In a test station's wet room, a panel full of pressure vessels is bolted to three level rails. The right end of the top rail has no full-height post to meet, because pipe fittings occupy that space. This piece holds that end from the roof-level frame rail above.

- Datum: the underside of the frame rail, which is 40 mm wide and runs from front to rear.
- The panel rail is 40 x 40 mm and arrives level from the left. Its middle is 102 mm below the datum, and its end is in line with the frame rail's left side.
- A tube fitting is lifted into place below this piece, and needs the space from 145 mm below the datum downward. Nothing may hang lower than 140.
- Load: allow 270 kg for the panel's plant. Shared by six rail ends, that is 440 N downward here. As the vessels overhang by 133 mm and the outer rails are 1380 apart, the top rail is also pulled rearward, by about 130 N at each end.
- Warm, damp air; 40 a year.

The rail's end needs a short, stiff hanger that stops above the pipe fittings. I use a 132 mm length of S235 box section, 40 x 40 x 3, sawn square, welded in and powder coated with the frame.

- **Section:** 40 mm matches the frame rail above, so the post's left face is in line with it and the panel rail butts squarely against that face.
- **Length:** the panel rail's underside is 122 mm below the datum. The post runs 10 mm further, which leaves a ledge for a weld under the rail, and still ends 13 mm above the fitting's space.
- **Strength:** the rearward pull bends it by 130 x 102 = 13 300 N mm. Over a section modulus of 4800 mm³ that is 2.8 MPa. The 440 N adds 1 MPa of tension and, as it acts 20 mm off the post's middle, 440 x 20 / 4800 = 1.8 MPa of bending. The wall could be thinner, but 3 mm is easy to weld all round.

It needs no holes, since the panel is bolted to the rail.

The model, in CadQuery:

```python
"""Upper rail post."""

import cadquery as cq

EAVE_Z = 1972
TUBE = 40
TUBE_WALL = 3
RAIL_POST_GAP = (1100, 1800)  # heights above the floor between which the panel rails have no right-hand post, to leave room for the pipe fittings


def box_tube(length, width=TUBE, height=TUBE, wall=TUBE_WALL):
    """Upright box section about its middle; width lies along x."""
    bore = (
        cq.Workplane("XY")
        .box(width - 2 * wall, height - 2 * wall, length)
        .edges("|Z")
        .fillet(0.5 * wall)
    )
    return (
        cq.Workplane("XY")
        .box(width, height, length)
        .edges("|Z")
        .fillet(1.5 * wall)
        .cut(bore)
    )


result = box_tube(EAVE_Z - TUBE - RAIL_POST_GAP[1])
```
